- Carries a latch keeper beside a chamber door, level with the door's outer face. One per machine, 60 a year.
- Datum: x = 0 on the chamber flange's side edge, positive outward; z = 0 on the flange's front face, positive toward the operator; y = 0 at half height.
- Flange: 40 thick, with M6 threads, 15 deep, in its edge at z = -12, y = ±12.
- Keeper: seat at z = 26.1, with M6 screws at x = 17, y = ±25 that reach 10 mm in.
- Door: free edge at x = -1, inner face at z = 1.1. It swings about an upright pin at x = -457, z = 34.1.
- Cabinet skin: front at z = -20, with an opening up to x = 28 and y = ±34.
- Loads at the keeper's roller (x = 10, z = 46.1): 440 N outward along z, and up to 300 N along x, away from the door.

The door's inner edge swings outward as it opens, by √(456² + 33²) - 456 = 1.2 mm. A post flush with the flange's edge would stand only 1 mm from the door and be hit. So the front part is stepped back by 2 mm, which leaves 3.

The 300 N tries to tip the post off the flange. It bears on the edge for 28 mm, through the opening in the skin, so its rear end lies 16 mm behind the screws: 300 x 74/16/2 = 0.7 kN on each, easy for M6. The screw heads sink 7 mm into the side, in front of the skin, where a key reaches them.

The front part is 24 x 64. Where it leaves the flange, 300 x 46/(64 x 24²/6) gives about 2 MPa, so aluminium is ample. The post is milled from 6061 bar in three set-ups and anodised, as it is handled and seen. Two M6 threads, 12 deep, take the keeper.

The part in OpenSCAD (millimetres):

```openscad
// Keeper post. The origin lies at x = -29, y = 0, z = 26.1 of the brief's datum,
// level with the keeper's seat; the axes point the same way.

$fn = 96;
eps = 0.01;

BOTH = [-1, 1];
PITCH_M6 = 1;
CLEAR_M6 = 6.6;
COUNTERBORE_M6 = 11;
CHAMBER_X = -24;
FLANGE_Y = -20;
FLANGE_W = 450;
DOOR_T = 25;
SEAL_GAP = 1.1;  // the latch starts the seal with 0.5 of squeeze; the vacuum shuts this gap, metal to metal, at 23%
DOOR_Y = FLANGE_Y - SEAL_GAP;
DOOR_FACE = DOOR_Y - DOOR_T;
EDGE_SCREW_Y = FLANGE_Y + 12;
LATCH_X = 172;
LATCH_H = 64;
KEEPER_SCREW_X = 46;
LATCH_SCREW_Z = 25;
POST_SCREW_Z = 12;
KEEPER_XS = [31, 55];
KEEPER_POST_DEPTH = 28;

x0 = KEEPER_XS[0];
x1 = KEEPER_XS[1];
seat = CHAMBER_X + FLANGE_W / 2 - LATCH_X;
step = DOOR_FACE - FLANGE_Y;

// A hole with its mouth at the origin, going down.
module drill(d, depth) {
    translate([0, 0, -depth])
        cylinder(d = d, h = depth + eps);
}

// Blind tapped hole, drilled three pitches deeper than the thread.
module tap(d, depth, pitch) {
    drill(d, depth);
    drill(d - pitch, depth + 3 * pitch);
}

difference() {
    rotate([90, 0, 0])
        linear_extrude(LATCH_H, center = true)
            polygon([
                [x0, 0],
                [x0, step],
                [seat, step],
                [seat, step - KEEPER_POST_DEPTH],
                [x1, step - KEEPER_POST_DEPTH],
                [x1, 0]
            ]);

    for (s = BOTH) {
        translate([x1, s * POST_SCREW_Z, DOOR_FACE - EDGE_SCREW_Y])
            rotate([0, 90, 0]) {
                drill(CLEAR_M6, x1 - seat + eps);
                drill(COUNTERBORE_M6, 7);
            }

        translate([KEEPER_SCREW_X, s * LATCH_SCREW_Z, 0])
            tap(6, 12, PITCH_M6);
    }
}
```
